This part carries everything on a small quadcopter. This grade is for class use and never flies; flight parts follow the same outline in a stiffer material. Datum: midway between the motors, x right, y forward, in mm.

- Motors at (±73.2, ±73.2): M3 on a 16 by 19 cross, 7 mm shaft clip. Seen from above, the front right cross is turned 20° clockwise, the rear right 10° anticlockwise; left mirrored.
- M3 screws from below: standoffs (±13.5, 21) and (±23.5, −26); board stack (±15.25, 13.55) and (±15.25, −16.95); camera posts (±5.5, 34.5), which must float 0.2.
- A 2 mm driver passes upward through (−9.5, 38.9), 19° off vertical.
- 3.6 mm cable ties on each arm and at the tail, where a transmitter lies.
- 10 N up at each motor, held at the middle.
- Room: 200 wide, 210 long.
- 500 a year, at low cost, without tooling.

Low cost and no flying point to phenolic laminate, routed from flat sheet. The outline then costs only cutter time, so body and arms can be one piece without joints.

The waist is 36.5 mm wide. Two motors bend it with 20 N × 73 mm, which on 4 mm sheet gives 15 MPa. The front arms are 23.3 mm wide, and 10 N at 66 mm gives 11 MPa at their roots. Generous radii join arms, pads and waist.

Each pad is 28.5 mm across. Its four radial slots, 3.2 mm wide, reach from the 16 mm pitch to the 19 mm one, and a 7.5 mm hole clears the shaft clip. The camera posts get 3.4 mm holes so that they can float; the other M3 screws get 3.2 mm. A 4.5 mm hole lets the slanting driver through.

Tie notches are 4.4 mm wide, with 1.2 mm corners for the cutter. The tail ends in a waisted tab for one more tie. Only 1.4 mm of sheet remains outside the front stack holes.

The model, in CadQuery:

```python
"""Bottom plate."""

from math import cos, radians, sin, sqrt, tan
import cadquery as cq

M2, M25, M3 = 2, 2.5, 3
CLEARANCE = {M2: 2.2, M25: 2.9, M3: 3.2}
BOTTOM_T = 4
WHEELBASE = 207
MOTOR = WHEELBASE / 2 / sqrt(2)  # the four motor axes stand on a square
PAD_R = 14.25
SHAFT_HOLE_D = 7.5
MOTOR_SLOT_W, MOTOR_CROSS = 3.2, (16, 19)  # M3 on the 16 x 19 cross of 22 mm motors
FRONT_CROSS_TURN, REAR_CROSS_TURN = -20, 10
WAIST = 18.25
WAIST_R = 10
FRONT_ARM_ANGLE, FRONT_ARM_W, FRONT_NOTCH_AT = 24, 23.3, 44.3
REAR_ARM_ANGLE, REAR_ARM_TAPER, REAR_ARM_INSET, REAR_NOTCH_AT = -35, 3.5, 7, 45
FRONT_NECK_R, REAR_NECK_R = 10, 15
HORN_REACH, HORN_TIP_R, HORN_ROOT_R = 29, 2, 7
HORN_TIP_X, HORN_ROOT_ANGLE = (0, 7), (105, 29)  # inner and outer side, about the motor axis
NOSE_Y, NOSE_HALF, NOSE_ROOT, NOSE_R, NOSE_ROOT_R = 65, 10.5, 15.7, 3.5, 5
TAIL_HALF, TAIL_ROOT_R, TAIL_NOTCH_Y = 12, 5, -57.3
TAIL_END_Y, TAIL_STEP_Y = -77.2, -79
TAB_W, TAB_END_Y, TAB_NOTCH_DEPTH = 11, -86.2, 1.6
NOTCH_W, NOTCH_DEPTH, NOTCH_R = 4.4, 1.9, 1.2  # for cable ties
EDGE_R = 0.6
FRONT_POST, REAR_POST = (13.5, 21), (23.5, -26)
STACK_PITCH, STACK_Y = 30.5, -1.7  # set back so that a nut driver of 9 outside passes the front standoffs
PIVOT_Y = 34.5
PIVOT_H = 13
TILT_MAX = 71
CAMERA_POST_T = 5
CAMERA_POST_HOLE_D = 3.4  # the posts float until the pivot has drawn them onto the washers
WASHER_T = 0.5
BLOCK_W = 5
CAMERA_POST_X = BLOCK_W / 2 + WASHER_T + CAMERA_POST_T / 2
CAMERA_PLATE_L = 28
CAMERA_PLATE_RISE = CAMERA_PLATE_L / 2 - PIVOT_H  # level, the plate stands on the bottom plate
CAMERA_SCREW = (9.5, 10)  # two of the M2 screws in the camera's back
ACCESS_HOLE_D = 4.5  # at full tilt a driver reaches the lower camera screw through the bottom plate
ACCESS_Y = PIVOT_Y + (CAMERA_SCREW[1] - CAMERA_PLATE_RISE) / sin(radians(TILT_MAX)) - (PIVOT_H + BOTTOM_T / 2) / tan(radians(TILT_MAX))
SIDES = (-1, 1)
POSTS = [(side * x, y) for x, y in (FRONT_POST, REAR_POST) for side in SIDES]
BOARD_HOLES = [(x * STACK_PITCH / 2, y * STACK_PITCH / 2) for y in SIDES for x in SIDES]
STACK = [(x, STACK_Y + y) for x, y in BOARD_HOLES]
CAMERA_POSTS = [(side * CAMERA_POST_X, PIVOT_Y) for side in SIDES]
ACCESS_HOLE = (-CAMERA_SCREW[0], ACCESS_Y)
PADS = [(side * MOTOR, y, side * turn) for y, turn in ((MOTOR, FRONT_CROSS_TURN), (-MOTOR, REAR_CROSS_TURN)) for side in SIDES]


def round_corner(body, near, radius):
    """Rounds the upright edge of a plate that lies nearest to a point."""
    return body.edges(cq.selectors.NearestToPointSelector((near[0], near[1], BOTTOM_T / 2))).fillet(radius)


def along(point, angle, distance):
    """The point at a distance from another, at an angle."""
    return (point[0] + distance * cos(radians(angle)), point[1] + distance * sin(radians(angle)))


def at_x(point, angle, x):
    """Where the line through a point, at an angle, reaches x."""
    return (x, point[1] + (x - point[0]) * tan(radians(angle)))


def tie_notch(centre, angle, depth=NOTCH_DEPTH):
    """A notch for a cable tie, centred on an edge that runs at an angle."""
    return (
        cq.Workplane("XY")
        .box(NOTCH_W, 2 * depth, BOTTOM_T, centered=(True, True, False))
        .edges("|Z")
        .fillet(NOTCH_R)
        .rotate((0, 0, 0), (0, 0, 1), angle)
        .translate((centre[0], centre[1], 0))
    )


front, rear = (MOTOR, MOTOR), (MOTOR, -MOTOR)
front_back_edge = along(front, FRONT_ARM_ANGLE - 90, PAD_R)
front_lead_edge = along(front_back_edge, FRONT_ARM_ANGLE + 90, FRONT_ARM_W)
rear_lead_edge = along(rear, REAR_ARM_ANGLE + 90, PAD_R)
rear_back_angle = REAR_ARM_ANGLE + REAR_ARM_TAPER
rear_back_edge = along(rear, rear_back_angle - 90, REAR_ARM_INSET)
nose_root = at_x(front_lead_edge, FRONT_ARM_ANGLE, NOSE_ROOT)
front_waist = at_x(front_back_edge, FRONT_ARM_ANGLE, WAIST)
rear_waist = at_x(rear_lead_edge, REAR_ARM_ANGLE, WAIST)
tail_root = at_x(rear_back_edge, rear_back_angle, TAIL_HALF)
# Where the arms' edges run into the round motor pads
front_neck = along(front_lead_edge, FRONT_ARM_ANGLE, -sqrt(PAD_R**2 - (FRONT_ARM_W - PAD_R) ** 2))
rear_neck = along(rear_back_edge, rear_back_angle, -sqrt(PAD_R**2 - REAR_ARM_INSET**2))
horn_roots = [along(front, angle, PAD_R) for angle in HORN_ROOT_ANGLE]
horn_tips = [(MOTOR + x, MOTOR + HORN_REACH) for x in HORN_TIP_X]
tab_x = TAB_W - TAIL_HALF

# Right half: tail, rear arm, waist, front arm with its horn, nose
plate = (
    cq.Workplane("XY")
    .moveTo(0, TAIL_END_Y)
    .lineTo(TAIL_HALF, TAIL_END_Y)
    .lineTo(*tail_root)
    .lineTo(*rear_neck)
    .threePointArc(along(rear, REAR_ARM_ANGLE, PAD_R), rear_lead_edge)
    .lineTo(*rear_waist)
    .lineTo(*front_waist)
    .lineTo(*front_back_edge)
    .threePointArc(along(front, 0, PAD_R), horn_roots[1])
    .lineTo(*horn_tips[1])
    .lineTo(*horn_tips[0])
    .lineTo(*horn_roots[0])
    .threePointArc(along(front, 135, PAD_R), front_neck)
    .lineTo(*nose_root)
    .lineTo(NOSE_HALF, NOSE_Y)
    .lineTo(0, NOSE_Y)
    .close()
    .extrude(BOTTOM_T)
)
for corner, radius in (((NOSE_HALF, NOSE_Y), NOSE_R), (nose_root, NOSE_ROOT_R), (front_waist, WAIST_R),
                       (rear_waist, WAIST_R), (tail_root, TAIL_ROOT_R),
                       (front_neck, FRONT_NECK_R), (rear_neck, REAR_NECK_R)):
    plate = round_corner(plate, corner, radius)
for root, tip in zip(horn_roots, horn_tips):
    plate = round_corner(plate, root, HORN_ROOT_R)
    plate = round_corner(plate, tip, HORN_TIP_R)

# Tie notches, in opposed pairs
for edge, angle, back in ((front_lead_edge, FRONT_ARM_ANGLE, FRONT_NOTCH_AT), (front_back_edge, FRONT_ARM_ANGLE, FRONT_NOTCH_AT),
                          (rear_lead_edge, REAR_ARM_ANGLE, REAR_NOTCH_AT), (rear_back_edge, rear_back_angle, REAR_NOTCH_AT)):
    plate = plate.cut(tie_notch(along(edge, angle, -back), angle))
plate = plate.cut(tie_notch((TAIL_HALF, TAIL_NOTCH_Y), 90))
plate = plate.union(plate.mirror("YZ"))

# Stepped tail end, with a waisted tab for a cable tie
neck_x = tab_x - TAB_NOTCH_DEPTH
neck_end = TAIL_STEP_Y - NOTCH_W
tail = (
    cq.Workplane("XY")
    .polyline([(-TAIL_HALF, TAIL_END_Y), (-TAIL_HALF, TAB_END_Y), (tab_x, TAB_END_Y), (tab_x, neck_end), (neck_x, neck_end),
               (neck_x, TAIL_STEP_Y), (TAIL_HALF, TAIL_END_Y)])
    .close()
    .extrude(BOTTOM_T)
)
plate = plate.union(tail).cut(tie_notch((-TAIL_HALF, TAIL_STEP_Y - NOTCH_W / 2), 90, TAB_NOTCH_DEPTH))
for corner in ((neck_x, neck_end), (neck_x, TAIL_STEP_Y)):
    plate = round_corner(plate, corner, NOTCH_R)
for corner in ((-TAIL_HALF, TAB_END_Y), (tab_x, TAB_END_Y), (TAIL_HALF, TAIL_END_Y)):
    plate = round_corner(plate, corner, EDGE_R)

# Motor seats
for x, y, turn in PADS:
    slots = (
        cq.Workplane("XY", origin=(x, y, 0))
        .polarArray(sum(MOTOR_CROSS) / 4, turn, 360, 4)
        .slot2D((MOTOR_CROSS[1] - MOTOR_CROSS[0]) / 2 + MOTOR_SLOT_W, MOTOR_SLOT_W)
        .extrude(BOTTOM_T)
    )
    plate = plate.cut(slots)

plate = (
    plate.faces(">Z")
    .workplane(origin=(0, 0, BOTTOM_T))
    .pushPoints([(x, y) for x, y, turn in PADS])
    .hole(SHAFT_HOLE_D)
    .pushPoints(POSTS + STACK)
    .hole(CLEARANCE[M3])
    .pushPoints(CAMERA_POSTS)
    .hole(CAMERA_POST_HOLE_D)
    .pushPoints([ACCESS_HOLE])
    .hole(ACCESS_HOLE_D)
)

result = plate
```
